The last gear in a syringe pump's valve drive turns the output shaft with 1 N m in work, and with up to 2.5 N m when the motor holds, both ways.

Its partner is an 18-tooth pinion, module 0.5, 20° pressure angle, case-hardened, on 18 mm centres. Measured from this wheel's back face, that pinion's teeth end at 6.0. A bush flange, 15 mm across, stands at 8.2, and the wheel runs against it with 0.2 mm of float. The shaft comes in from that side as a hexagon, 6.02 mm across flats with its corners turned to 6.7, and ends at 2.2. Its 8 mm journal makes a shoulder at 8.0. An M3 screw with a 9 mm washer pulls wheel and shaft together from the back, where the motor's pinion ends 0.8 mm away, so the screw's head may stand out less than that. The case is bored to 29 mm. Greased. Make 500 a year.

With 18 mm centres and an 18-tooth partner, the wheel has 54 teeth. It is 28 mm over the tips, 0.5 mm clear of the case.

The tooth force at 1 N m is 1/0.0135 = 74 N. On 6 mm of width the flanks see about 190 x 2.5 x √(74/(6 x 9) x 4/3) = 640 MPa if one pair of teeth carries it all. Steel tempered to 30 HRC is good for some 750, which leaves little, so I use 16MnCr5 and case-harden it.

A 13 mm hub carries the wheel on to 8 mm, and its ground end runs against the bush. The bore is a broached hexagon, pressed 0.02 mm tight on the shaft, so no key or pin is needed. In the back a recess, 10 mm wide and 2 mm deep, sinks the washer and most of the screw's head.

Inside corners of hub, recess and bore have 0.5 mm radii, because sharp ones could crack in the quench. The tooth roots are drawn sharp and are only 0.45 mm wide, so the hob must round their corners to about 0.2 mm.

The part in CadQuery (millimetres):

```python
"""Valve wheel. Its back is z = 0; the hub runs against the inner bush."""

import math
import cadquery as cq

MODULE, BACKLASH = 0.5, 0.04
WHEEL_TEETH = 54
WHEEL_W, WHEEL_L, WHEEL_HUB_D, WHEEL_R = 6, 8, 13, 0.5  # across its teeth; with its hub; the last rounds the inside corners of hub, recess and bore for the quench
HEX_AF = 6
HEX_MOUTH = 6.6
WHEEL_RECESS_D = 10
WHEEL_RECESS = 2


def hexagon(af):
    return cq.Workplane("XY").polygon(6, af / math.cos(math.radians(30)))


def gear_radii(teeth):
    """Root and tip radius."""
    return MODULE * (teeth / 2 - 1.25), MODULE * (teeth / 2 + 1)


def gear_outline(teeth):
    """Involute spur teeth of 20 degrees, one centred on +x."""
    pitch_r, (root, tip) = MODULE * teeth / 2, gear_radii(teeth)
    base = pitch_r * math.cos(math.radians(20))
    involute = lambda r: math.tan(a := math.acos(base / r)) - a
    half = lambda r: (math.pi * MODULE / 2 - BACKLASH) / (2 * pitch_r) + involute(pitch_r) - involute(r)
    at = lambda r, a: (r * math.cos(a), r * math.sin(a))
    step = 2 * math.pi / teeth
    outline = cq.Workplane("XY").moveTo(*at(root, -half(root)))
    for k in range(teeth):
        if k > 0:
            outline = outline.lineTo(*at(root, k * step - half(root)))
        outline = (
            outline.threePointArc(at(pitch_r, k * step - half(pitch_r)), at(tip, k * step - half(tip)))
            .lineTo(*at(tip, k * step + half(tip)))
            .threePointArc(at(pitch_r, k * step + half(pitch_r)), at(root, k * step + half(root)))
        )
    return outline.close()


corners = ((WHEEL_HUB_D / 2, WHEEL_W), (WHEEL_RECESS_D / 2, WHEEL_RECESS))
wheel = (
    gear_outline(WHEEL_TEETH)
    .extrude(WHEEL_W)
    .union(cq.Workplane("XY").circle(WHEEL_HUB_D / 2).extrude(WHEEL_L))
    .cut(cq.Workplane("XY").circle(WHEEL_RECESS_D / 2).extrude(WHEEL_RECESS))
    .edges("%CIRCLE")
    .filter(lambda e: e.IsClosed() and (round(e.radius(), 2), round(e.Center().z, 2)) in corners)
    .fillet(WHEEL_R)
)

bore = hexagon(HEX_AF).extrude(WHEEL_L).edges("|Z").fillet(WHEEL_R)
mouth = (
    cq.Workplane("XZ")
    .polyline([(0, WHEEL_L), (HEX_MOUTH / 2, WHEEL_L), (0, WHEEL_L - HEX_MOUTH / 2)])
    .close()
    .revolve(360, (0, 0), (0, 1))
)

result = wheel.cut(bore).cut(mouth)
```
